Each of our barn robots, 200 a year, must carry a plate with its type, serial number, voltage and mass that stays readable for the machine's life. It goes on the flat part of a painted steel side panel, between a wheel guard below and a bend above, a strip 52 mm high. The panel has four M3 threads at the corners of a rectangle 80 mm long and 36 mm high, centred 29 mm above the guard. Hosing, ammonia and cattle rubbing past are everyday, and nothing may stick out to catch a hide.

A glued label would lift under the hose, so this is a metal plate on the four threads. Aluminium 5052 stands damp barn air without paint, and paint is what would wear off and take the text with it.

It is 90 by 46 mm, cut by laser from 1 mm sheet. That puts every hole 5 mm from both edges, with 3.3 mm of metal left round it. The plate reaches up to the bend and leaves 6 mm above the guard for its weld. The holes are 3.4 mm, enough play for threads in a welded panel. Between the two columns of screw heads there is a clear field about 74 mm wide for the text. A blank plate would tell nobody anything, so the type, serial number, voltage and mass stand there in four lines, in characters 4 mm high, engraved 0.3 mm deep into the bare metal after tumbling. The longest line takes about 56 mm of the field, and 0.7 mm of metal is left under the text. The engraver gives each plate its own serial number; the program shows 0001. Before the first batch is engraved, the lead engineer has to confirm the type name, and a weighed robot the 450 kg, which is the specified mass.

At 1 mm the plate lies flat on the panel and offers no ledge to catch on. The corners are rounded to 3 mm for the same reason, and the cut edges are tumbled smooth.

The model, in build123d:

```python
"""Rating plate."""

from build123d import *

RATING_SIZE = (90, 46)
CUT = Mode.SUBTRACT
CLEAR = {3: 3.4, 4: 4.5, 5: 5.5, 6: 6.6, 8: 9, 10: 11}
RATING_SCREWS = [(a * (RATING_SIZE[0] / 2 - 5), b * (RATING_SIZE[1] / 2 - 5)) for a in (-1, 1) for b in (-1, 1)]
SERIAL = "0001"  # each robot has its own
RATING_TEXT = ["TYPE FEED PUSHER", f"SERIAL NO {SERIAL}", "VOLTAGE 51.2 V DC", "MASS 450 kg"]
TEXT_SIZE, TEXT_PITCH, TEXT_DEPTH = 5.6, 9, 0.3  # this font size gives capitals 4 high

with BuildPart() as plate:
    with BuildSketch():
        RectangleRounded(*RATING_SIZE, 3)
        with Locations(*RATING_SCREWS):
            Circle(CLEAR[3] / 2, mode=CUT)
    extrude(amount=1)
    with BuildSketch(Plane.XY.offset(1)):  # engraved in the outer face
        for k, line in enumerate(RATING_TEXT):
            with Locations((0, (1.5 - k) * TEXT_PITCH)):
                Text(line, TEXT_SIZE)
    extrude(amount=-TEXT_DEPTH, mode=CUT)

result = plate.part
```
